- Guides a bundle of leads and air tubes, 26 mm across, down through a hollow gear unit, and keeps it off a spinning shaft.
- Datum: the gear unit's output face, z = 0, up positive, on its axis.
- Above it is an aluminium turntable, screwed to the output. It has a recess 51 mm wide from z = 0 to 2, then a 46 mm bore to its top at z = 6.
- The output has a 42.8 mm hole.
- Inside that, a shaft and its pulley, with a 36 mm bore, spin at up to 4790 rpm from z = −1 to −69. The heads of the pulley's six screws stand out below it, to z = −72, and spin with it.
- The sleeve turns with the turntable, 170° each way, while the bundle twists inside it.
- It must not work loose upward or downward.
- 400 a year.

Between a 26 mm bundle and a 36 mm spinning bore there are 5 mm a side. I divide them into 2.5 mm round the leads, a 1.5 mm wall and 1 mm of running gap: a tube 31 inside and 34 outside. It is 80 mm long and ends at z = −74, 5 mm below the pulley and 2 mm below its screw heads, so no lead can touch a moving edge.

Acetal slides well on the leads and turns cleanly to a thin wall. At 400 a year it comes from bar on a lathe, without a mould.

The top is 46.08 mm across, a light press in the 46 mm bore. Below it a 50 mm collar, 1.8 thick, lies in the 2 mm recess. The turntable stops it above and the output face below, so it stays in place even if the press relaxes.

The upper mouth flares at 6 mm radius, because the leads bend away there. The lower one has only the 1 mm radius that its wall allows.

The part in FreeCAD (millimetres):

```python
"""Sleeve J1. Here z = 0 is the sleeve's top, 6 mm above the gear unit's output face; up is positive."""

import math
import FreeCAD as App
import Part
from FreeCAD import Vector

LEAD = 0.5  # lead-in chamfers
H32_H = 38  # h of the hollow-shaft unit 32, 65.5 long
DECK_Z = 150
TABLE_DISH = 194
J1_SLEEVE = (34, 31, 50, 80)
J1_SLEEVE_SEAT = 46
COLLAR_T = 2


def bell(bore, z, r, way):
    """A mouth of radius r at the end z of a bore, from the end's face inward; the radius is drawn as three chords."""
    return [(bore + r - r * math.sin(math.radians(a)), z - way * (r - r * math.cos(math.radians(a)))) for a in (0, 30, 60, 90)]


def j1_sleeve_section():
    """Pressed into the turntable from below; its collar is shut in by the reducer."""
    outer, bore, collar, length = (v / 2 for v in J1_SLEEVE)
    seat, top = J1_SLEEVE_SEAT / 2 + 0.04, DECK_Z + H32_H + COLLAR_T - TABLE_DISH
    low = top - COLLAR_T + 0.2
    return [(outer, -2 * length), (outer, low), (collar, low), (collar, top), (seat, top), (seat, -LEAD), (seat - LEAD, 0), *bell(bore, 0, 6, 1), *bell(bore, -2 * length, 1, -1)[::-1]]


profile = [Vector(x, 0, z) for x, z in j1_sleeve_section()]
face = Part.Face(Part.makePolygon(profile + profile[:1]))

result = face.revolve(Vector(0, 0, 0), Vector(0, 0, 1), 360)
Part.show(result)
```
